- Closes the left side of a toy's greased travel gearbox.
- Datum: wheel axle; x forward, y up, w leftward from the toy's centre plane.
- Right half meets it at w 16.2, with 4.5 spigots at (-17.8, 7) and (34, 15.7), cored for 2.6 tapping screws.
- Axle: 2.5 steel. Its gear's outer face, at w 4.05, needs a thrust stop. A bush 4.44 × 3 sits at w 23 to 26, and its flange reaches on to 27; the wheel hub starts at 27.1.
- Gear pins, 2 mm: (-5.0, 8.7) to w 9.8; (4.9, 10.2) and (12.8, 3.8) to w 19.6. On the first two turn gears 15.75 over the tips and 2 thick, backs at w 6.5 and 11.5; the third's hub ends at 15.35.
- Motor: 20.1 × 15.1 × 25, nose 6.1, axis y 3.8, w 16.2, from x 26.2 forward. Its pinion, 5.2 across, turns at x 17.3 to 21.3; a terminal 2 wide leaves its tail at w 22.8.
- Floor post: top at y 0.2, x 13, w 24.7.
- Wheel load 1 N. 50,000 a year.

Pins, motor and axle all have to line up in one piece, which a moulding does at no extra cost. I use ABS with 1.4 mm walls, drawn along the axle.

Each gear pin is shut in between a blind hole in a boss here and another in the right half, so nothing else has to hold it. The boss for the first pin is only 3.6 mm across, because the next gear's tips pass 2.2 mm from that pin's centre.

The first pin's own gear crosses close to the axle. The axle's inner bearing therefore stops at w 7.0, and a separate post on the far side reaches in to 4.15 as the thrust stop. A tube carries the axle out to w 26. It bears only at its inner 3 mm and in the bush, and is relieved between them.

The motor lies half in this piece, with seats for nose and tail. One lug with an open slot takes the floor post's screw.

The model, in CadQuery:

```python
"""Left drive case.

x and y are the brief's; z runs to the toy's right, so z = -w.
"""

from math import acos, atan2, cos, degrees, radians, sin, sqrt, tan
import cadquery as cq

DRAFT = 0.7  # degrees
PLAY = 0.1  # round a running pin, and between faces that rub
LEAD_IN = 0.3
CLEAR = 2.9
SPIGOT = 4.9
SPIGOT_H = 1
MODULE = 0.5
CENTRE_PLAY = 0.08
PINION_TEETH, GEAR_TEETH = 10, 30
PIN = 2
STAGE = MODULE * (PINION_TEETH + GEAR_TEETH) / 2 + CENTRE_PLAY
PIN_BOSS, SUN_BOSS = 4.2, 3.6  # the thinner boss stands 0.35 clear of the neighbouring gear's tips
MOTOR_D = 20.1
MOTOR_L = 25
MOTOR_SHAFT_L = 9
MOTOR_BOSS = 6.1
WHEEL_D = 22
AXLE_D = 2.5
AXLE_BOSS_END = 27
AXLE_BUSH_D, AXLE_BUSH_L, AXLE_FLANGE_T = 4.4, 3, 1
DRIVE_SUN_ANGLE, DRIVE_SUN_Z, DRIVE_MIDDLE_Z, DRIVE_SPLIT = 120, -6.5, -11.5, -16.2
DRIVE_MIDDLE_R, DRIVE_MOTOR_Y = 11.3, 3.8
AXLE_GEAR_L = 3.95
CROWN_DROP = 2.85
DRIVE_WALL, DRIVE_LEFT = 1.4, -19.3
DRIVE_ROOM = [(-6, -8.4, 7), (4.5, -8.4, 7), (9.5, -3.95), (24.6, -3.95, 1), (24.6, 11.55, 1), (17.5, 11.9), (10, 19.1, 7), (-14, 17.4, 9),
              (-14, 0, 5)]
DRIVE_SCREWS, DRIVE_SEAT = [(-17.8, 7), (34, 15.7)], 2.5
EAR_Z0, EAR_T = 11.2, 1.6


def polar(radius, angle, centre=(0, 0)):
    return centre[0] + radius * cos(radians(angle)), centre[1] + radius * sin(radians(angle))


def bearing(start, end):
    return degrees(atan2(end[1] - start[1], end[0] - start[0]))


def corner(a, b, opposite):
    """The angle of a triangle between its sides a and b."""
    return degrees(acos((a * a + b * b - opposite * opposite) / (2 * a * b)))


def outline(points, inset=0):
    """A sketch through counterclockwise corners (x, y) or (x, y, radius), drawn in by inset."""
    corners = []
    for before, here, after in zip(points[-1:] + points[:-1], points, points[1:] + points[:1]):
        turn = (bearing(here, after) - bearing(before, here) + 180) % 360 - 180
        at = polar(inset / cos(radians(turn / 2)), bearing(before, here) + turn / 2 + 90, here)
        radius = here[2] if len(here) > 2 else 0
        if radius and inset:
            radius = max(radius - inset * (1 if turn > 0 else -1), 0.8)
        corners.append((at, radius))
    ring = [at for at, _ in corners]
    sketch = cq.Sketch().polygon(ring + ring[:1])
    for at, radius in corners:
        if radius:
            sketch = sketch.vertices(cq.selectors.NearestToPointSelector((*at, 0))).fillet(radius).reset()
    return sketch


def frame(x0, x1, y0, y1, radius=0):
    points = [(x0, y0), (x1, y0), (x1, y1), (x0, y1)]
    return outline([(x, y, radius) for x, y in points] if radius else points)


def block(sketch, start, end, draft):
    """The sketch extruded down from one level to another; it narrows on the way."""
    return cq.Workplane("XY").placeSketch(sketch).extrude(start - end, taper=draft).mirror("XY").translate((0, 0, start))


def turned(points, at=(0, 0)):
    """A body of revolution about z, from its half section (radius, level)."""
    return cq.Workplane("XZ").polyline(points).close().revolve(360, (0, 0), (0, 1)).translate((*at, 0))


def post(at, start, end, diameter, draft=DRAFT):
    """A round post, or the pin that cores a hole: of that diameter at its end, and wider toward its start."""
    root = diameter / 2 + abs(end - start) * tan(radians(draft))
    return turned([(0, start), (root, start), (diameter / 2, end), (0, end)], at)


def seat(at, mouth, end, diameter, draft=0):
    """The pin that cores a seat, with a lead-in at its mouth."""
    way, r = (1 if end > mouth else -1), diameter / 2 + abs(end - mouth) * tan(radians(draft))
    return turned([(0, mouth), (r + LEAD_IN, mouth), (r, mouth + way * LEAD_IN), (diameter / 2, end), (0, end)], at)


CROWN_HUB = -2
AXLE = (0, 0)
DRIVE_SUN = polar(STAGE, DRIVE_SUN_ANGLE)
DRIVE_MIDDLE = polar(DRIVE_MIDDLE_R, DRIVE_SUN_ANGLE - corner(STAGE, DRIVE_MIDDLE_R, STAGE))
CROWN = DRIVE_MIDDLE[0] + sqrt(STAGE**2 - (DRIVE_MIDDLE[1] - DRIVE_MOTOR_Y) ** 2), DRIVE_MOTOR_Y
CROWN_Z = DRIVE_SPLIT + CROWN_DROP
DRIVE_MOTOR_X = CROWN[0] + 4.5 + MOTOR_SHAFT_L
DRIVE_EAR = (13, DRIVE_LEFT - DRIVE_WALL - 4)  # x and z of its screw


def drive_zones(inset):
    """Gear room and motor room, or with a negative inset their outsides."""
    motor = frame(DRIVE_MOTOR_X - 0.15 + inset, DRIVE_MOTOR_X + MOTOR_L + 0.15 - inset, DRIVE_ROOM[3][1] + inset, DRIVE_ROOM[4][1] - inset,
                  0.5 - inset)
    gears = block(outline(DRIVE_ROOM, inset), DRIVE_SPLIT, DRIVE_LEFT + inset, 0.6)
    return gears.union(block(motor, DRIVE_SPLIT, DRIVE_SPLIT - (MOTOR_D / 2 + 0.1 - inset), 0.6))


def drive_ear(x, z):
    """A lug with an open slot, screwed down on the floor plate."""
    y = EAR_Z0 - WHEEL_D / 2
    lug = block(frame(x - 4, x + 4, y - 0.05, y + EAR_T + 0.05), z + 4.6, z - 3, 0.6)
    return lug.cut(cq.Workplane("XZ").center(x, z - 3).slot2D(6 + CLEAR, CLEAR, 90).extrude(3, both=True))


def make_left_drive_case():
    case = drive_zones(-DRIVE_WALL)
    for at in DRIVE_SCREWS:
        case = case.union(post(at, DRIVE_SPLIT, DRIVE_SPLIT - DRIVE_SEAT, 6.6))
    case = case.union(drive_ear(*DRIVE_EAR))
    case = case.cut(drive_zones(0))

    # bosses of the gear pins, and the axle's bearing
    root = DRIVE_LEFT - 0.5
    for at, end, pin_start, boss in ((DRIVE_SUN, DRIVE_SUN_Z - PLAY, -9.8, SUN_BOSS),
                                     (DRIVE_MIDDLE, DRIVE_MIDDLE_Z - PLAY, -19.6, PIN_BOSS),
                                     (CROWN, CROWN_Z + CROWN_HUB - PLAY, -19.6, PIN_BOSS)):
        case = case.union(post(at, root, end, boss, draft=0.5))
        case = case.cut(seat(at, end, pin_start - 0.2, PIN + 0.02, draft=0.55))
    axle_land = DRIVE_SUN_Z - 0.5  # where the half axle's inner bearing begins
    mouth = -(AXLE_BOSS_END - AXLE_FLANGE_T)
    case = case.union(post(AXLE, root, axle_land, 5.9))
    case = case.union(post(AXLE, root, mouth, AXLE_BUSH_D + 2.6))
    case = case.union(post(polar(3.2, DRIVE_SUN_ANGLE + 180), root, -AXLE_GEAR_L - 2 * PLAY, 2.8))

    # the seat of the axle's bush, and the wider bore from there to the inner bearing
    case = case.cut(seat(AXLE, axle_land, -AXLE_BOSS_END, AXLE_D + PLAY))
    case = case.cut(seat(AXLE, mouth, mouth + AXLE_BUSH_L, AXLE_BUSH_D))
    case = case.cut(post(AXLE, mouth, axle_land - 3, AXLE_BUSH_D - 0.6))

    # seats of the motor's nose and tail, and the slot of its terminals
    tail = DRIVE_MOTOR_X + MOTOR_L
    case = case.cut(
        cq.Workplane("YZ", origin=(DRIVE_MOTOR_X - 3, DRIVE_MOTOR_Y, DRIVE_SPLIT))
        .circle((MOTOR_BOSS + PLAY) / 2)
        .extrude(MOTOR_L + 6)
    )
    case = case.cut(block(frame(tail - 1, tail + 3, DRIVE_MOTOR_Y - 1.6, DRIVE_MOTOR_Y + 1.6), DRIVE_SPLIT, DRIVE_SPLIT - 7.6, 2))

    for at in DRIVE_SCREWS:
        case = case.cut(post(at, DRIVE_SPLIT, DRIVE_SPLIT - SPIGOT_H - PLAY, SPIGOT - 0.35, draft=5))
        case = case.cut(post(at, DRIVE_SPLIT, DRIVE_SPLIT - 3, CLEAR, draft=0))
    return case


result = make_left_drive_case()
```
